- Mounting flange of a servo motor; carries the front bearing and the shaft seal.
- Datum: mounting face z = 0, shaft axis, z into the motor.
- Machine: pilot 60 j6 x 2.5; four M5 on a 75 circle at 45°; pad 70 square.
- Housing: starts at z = 9, bore 62 H7; four M4 x 12 cap screws on a 70 circle, 30° off the side axes, heads below the mounting face. O-ring 59 x 1.5 seals the bore.
- Bearing 32 x 10 from z = 6.5, held from behind by a 1.2 mm circlip.
- Seal 22 x 4 from z = 1.2, pressed in from the front.
- Winding links behind the plate lie at radius 21.6 to 27.7 and come forward to z = 16.2.
- The coils' end turns begin at radius 20.2, z = 21.5, and step outward and forward: z = 20.4 from radius 20.8, z = 19.4 from radius 23.9.
- Bearing load: 316 N across, 110 N forward.
- Hosed down; light weight matters.
- 3,000 a year.

A ring of metal between bearing and spigot would only add weight, so I core it out, which makes this a die casting in A380. The core leaves a 3 mm floor, a spigot wall of about 3 mm (1.9 under the O-ring) and a bearing boss, tied together by six ribs. It also leaves air in front of the winding links. A chamfer on the boss keeps it off the end turns.

Pilot, spigot, seal seat and bearing seat are turned, since the shaft's run-out depends on them. The bearing stops on a shoulder with a 20 mm bore, which takes the forward thrust directly; the circlip only keeps it there. The O-ring groove is 59.6 in diameter, so 1.5 mm cord is squeezed 20%.

The M4 heads sit in 4.4 mm counterbores, 0.4 mm below the face, with about 3 mm of metal to the M5 holes. Small cored pockets thin the corners from behind.

The part in CadQuery (millimetres):

```python
"""Front plate."""

from math import cos, radians, sin, tan
import cadquery as cq

FRAME, CORNER_R = 70, 6
LEAD_IN = 0.5
CLEARANCE = {2.5: 2.9, 3: 3.4, 4: 4.5}
PLATE_T, PLATE_DRAFT = 9, 1.5
PILOT_D, PILOT_H = 60, 2.5
MOUNT_PCD, MOUNT_D = 75, 5.8
FRONT_PCD, FRONT_ANGLE = 70, 30
SINK_D, SINK_DEPTH = 7.5, 4.4
MOUTH_D = 24
SEAL_D, SEAL_W, SEAL_X, SEAL_STOP_D = 22, 4, 1.2, 20  # clear of a hub with a 1 mm chamfer on the shaft's shoulder
SPIGOT_D, SPIGOT_END_X = 61.95, 14.5
ORING_X = 11.7
ORING_GROOVE_D, ORING_GROOVE_W = 59.6, 2
BOSS_END_X, BOSS_R, BOSS_CHAMFER = 20, 18.7, 1.2  # the chamfer keeps the boss 2.5 from the end turns
POCKET_R, POCKET_FLOOR_X, POCKET_DRAFT = 28, 0.5, 2
CORED_POCKET_D, CORED_POCKET_DEPTH = 4.4, 6
RIB_COUNT, RIB_W, RIB_TOP_X, RIB_FILLET = 6, 3, 11, 0.8
FRONT_BEARING = (12, 32, 10, 18.4)
FRONT_BEARING_X = 6.5
BORE_CLIP = (33.7, 1.2, 28)
CLIP_PLAY = 0.1
BORE_GROOVE_X = FRONT_BEARING_X + FRONT_BEARING[2] - CLIP_PLAY / 2


def polar(r, angle):
    return r * cos(radians(angle)), r * sin(radians(angle))


def slope(length, angle):
    return length * tan(radians(angle))


MOUNT_HOLES = [polar(MOUNT_PCD / 2, 45 + 90 * k) for k in range(4)]
FRONT_HOLES = [polar(FRONT_PCD / 2, FRONT_ANGLE + 90 * k) for k in range(4)]


def revolved(points):
    """A round piece, from the (radius, z) points of its half section."""
    return cq.Workplane("XZ").polyline(points).close().revolve(360, (0, 0, 0), (0, 1, 0))


def cylinders(places, d, height):
    return cq.Workplane("XY").pushPoints(places).circle(d / 2).extrude(height)


def plate_core():
    """The cored ring between the bearing boss and the spigot, which the ribs cross."""
    top = BOSS_END_X + 2
    ring = revolved([(BOSS_R + slope(BOSS_END_X - POCKET_FLOOR_X, POCKET_DRAFT), POCKET_FLOOR_X), (POCKET_R - slope(SPIGOT_END_X - POCKET_FLOOR_X, POCKET_DRAFT), POCKET_FLOOR_X),
                     (POCKET_R + slope(top - SPIGOT_END_X, POCKET_DRAFT), top), (BOSS_R - BOSS_CHAMFER - slope(top - BOSS_END_X, POCKET_DRAFT), top),
                     (BOSS_R - BOSS_CHAMFER, BOSS_END_X), (BOSS_R + slope(BOSS_CHAMFER, POCKET_DRAFT), BOSS_END_X - BOSS_CHAMFER)])
    ribs = (
        cq.Workplane("XY", origin=(0, 0, POCKET_FLOOR_X))
        .polarArray((BOSS_R + POCKET_R) / 2, 0, 360, RIB_COUNT)
        .rect(POCKET_R - BOSS_R + 2, RIB_W)
        .extrude(RIB_TOP_X - POCKET_FLOOR_X, taper=POCKET_DRAFT)
    )
    return (
        ring.cut(ribs)
        .edges()
        .filter(lambda e: e.BoundingBox().zmax < RIB_TOP_X + 0.1)
        .fillet(RIB_FILLET)
    )


def plate_corner_pockets():
    """They thin the corners from behind, across the diagonal from each screw."""
    height = CORED_POCKET_DEPTH + 1
    pocket = cq.Solid.makeCone(CORED_POCKET_D / 2, CORED_POCKET_D / 2 + slope(height, 2 * POCKET_DRAFT), height)
    return (
        cq.Workplane("XY", origin=(0, 0, PLATE_T - CORED_POCKET_DEPTH))
        .pushPoints([(y, x) for x, y in FRONT_HOLES])
        .eachpoint(lambda loc: pocket.moved(loc), True)
        .combine()
    )


c, spigot, seat = LEAD_IN, SPIGOT_D / 2, FRONT_BEARING[1] / 2
groove = (ORING_X - ORING_GROOVE_W / 2, ORING_X + ORING_GROOVE_W / 2)
clip = BORE_GROOVE_X

plate = (
    cq.Workplane("XY", origin=(0, 0, PLATE_T))
    .placeSketch(cq.Sketch().rect(FRAME, FRAME).vertices().fillet(CORNER_R))
    .extrude(-PLATE_T, taper=PLATE_DRAFT)
)

# Pilot, spigot with its O-ring groove, bearing boss
plate = plate.union(
    revolved([(0, -PILOT_H), (PILOT_D / 2 - c, -PILOT_H), (PILOT_D / 2, c - PILOT_H), (PILOT_D / 2, 1), (spigot, 1), (spigot, groove[0]),
              (ORING_GROOVE_D / 2, groove[0]), (ORING_GROOVE_D / 2, groove[1]), (spigot, groove[1]), (spigot, SPIGOT_END_X - c), (spigot - c, SPIGOT_END_X),
              (BOSS_R + 2, SPIGOT_END_X), (BOSS_R + 2, BOSS_END_X), (0, BOSS_END_X)])
)
plate = plate.cut(plate_core()).cut(plate_corner_pockets())

# Mouth, seal seat, bearing seat and circlip groove
plate = plate.cut(
    revolved([(0, -PILOT_H), (MOUTH_D / 2 + 0.3, -PILOT_H), (MOUTH_D / 2, 0.3 - PILOT_H), (MOUTH_D / 2, 0), (SEAL_D / 2 + c, 0), (SEAL_D / 2, c),
              (SEAL_D / 2, SEAL_X + SEAL_W), (SEAL_STOP_D / 2, SEAL_X + SEAL_W), (SEAL_STOP_D / 2, FRONT_BEARING_X), (seat, FRONT_BEARING_X), (seat, clip),
              (BORE_CLIP[0] / 2, clip), (BORE_CLIP[0] / 2, clip + BORE_CLIP[1] + CLIP_PLAY), (seat, clip + BORE_CLIP[1] + CLIP_PLAY),
              (seat, BOSS_END_X - c), (seat + c, BOSS_END_X), (0, BOSS_END_X)])
)
plate = (
    plate.cut(cylinders(MOUNT_HOLES, MOUNT_D, PLATE_T))
    .cut(cylinders(FRONT_HOLES, CLEARANCE[4], PLATE_T))
    .cut(cylinders(FRONT_HOLES, SINK_D, SINK_DEPTH))
)

result = plate
```
